Each motor pod of a small quadcopter stands on one of these, 400,000 a year, and a lamp must glow through it so that the pilot can see the aircraft in a dim room; a hand on the aircraft's back loads it with 12.5 N. Taking the pod's axis as datum, z up from the ground and x toward the wire strut (mm), the pod's rim ends at z 5.2 between radii 9.1 and 10.2, and two bosses for 1.7 screws face down at z 3.6, radius 4.9, at 120° and 240°. A round lamp board, 13.8 across and 0.8 thick, goes in from below under the same screws, whose heads are 1.4 high, its lamp and wires facing up, and a cover's tongue 2.6 wide enters at +x between z 4.1 and 5.2, in to radius 9.4.

Light has to pass and landings have to be survived, which points to frosted polycarbonate; clear styrene would be cheaper but brittle. The shape is a cup that a simple mould can form along z.

A floor 1.2 mm thick lies against the pod's bosses, from z 2.4 to 3.6. The board sits beneath it, so its underside is at 1.6 and the screw heads stop 0.2 mm above the ground. One pair of screws holds both foot and board.

A window of 7.6 × 5.8 mm passes the lamp and its wires. Around the board a ring with rounded edges forms the sole. Its flat is about 42 mm², so 12.5 N gives 0.3 MPa.

The upper rim flares to a radius of 10.4 mm to meet the pod, and a notch 4.8 mm wide at +x receives the cover's tongue.

The part in build123d (millimetres):

```python
"""Foot."""

import math
from functools import cache
from build123d import *

CLEAR = 1.9
DRAFT = 0.6  # bosses, ribs and core pins
DUCT_BOTTOM = 16.2
STRUT_R = (9.4, 40.7)
STRUT_W = 4.8
POD_Z = (5.2, 14)
FOOT_R, FOOT_BORE, FOOT_FLOOR = (8.7, 10.4), 7.1, (2.4, 3.6)
FOOT_SCREW_R, FOOT_SCREW_ANGLES = 4.9, (120, 240)  # from the wire strut


def slope(degrees):
    return math.tan(math.radians(degrees))


def polar(r, degrees):
    return r * math.cos(math.radians(degrees)), r * math.sin(math.radians(degrees))


def rib(xs, ys, tip, root, draft=DRAFT, corner=0):
    """A rib or a pocket's steel along z: xs by ys at the tip, growing toward the root."""
    grow = abs(root - tip) * slope(draft)
    with BuildPart() as block:
        for z, more in ((tip, 0), (root, grow)):
            with BuildSketch(Plane((sum(xs) / 2, sum(ys) / 2, z))):
                sizes = abs(xs[1] - xs[0]) + 2 * more, abs(ys[1] - ys[0]) + 2 * more
                RectangleRounded(*sizes, corner + more) if corner else Rectangle(*sizes)
        loft(ruled=True)
    return block.part


def strut_z(r):
    """Height of a strut's underside at radius r: it rises from the pod and levels off at the duct."""
    return DUCT_BOTTOM + 0.1 - 0.12 * (STRUT_R[1] - r) - 0.0074 * (STRUT_R[1] - r) ** 2


FOOT_SCREWS = [polar(FOOT_SCREW_R, a) for a in FOOT_SCREW_ANGLES]


@cache
def make_foot():
    """A translucent ring under the pod; the lamp board in its sole lights it. The wire strut lies along +x."""
    (r0, r1), (under, over), top = FOOT_R, FOOT_FLOOR, POD_Z[0]
    with BuildPart() as foot:
        with BuildSketch(Plane.XZ) as section:
            Polygon((0, under), (FOOT_BORE, under), (FOOT_BORE + 0.1, 0), (r0, 0), (r1 - 0.4, over), (r1, top), (r1 - 1.3, top), (r1 - 1.9, over), (0, over), align=None)
            fillet(section.vertices().group_by(Axis.Y)[0], 0.4)
        revolve(axis=Axis.Z)
        add(rib((8, 12), (-STRUT_W / 2, STRUT_W / 2), strut_z(STRUT_R[0]) - 1.3, top + 1, 3), mode=Mode.SUBTRACT)  # takes the tip of the wire cover
        with BuildSketch(Plane.XY.offset(under - 0.1)):
            with Locations(*FOOT_SCREWS):
                Circle(CLEAR / 2)
            with Locations((1.6, 0)):
                RectangleRounded(7.6, 5.8, 1.5)  # window for the lamp and its wires
        extrude(amount=over - under + 0.2, mode=Mode.SUBTRACT)
    return foot.part


result = make_foot()
```
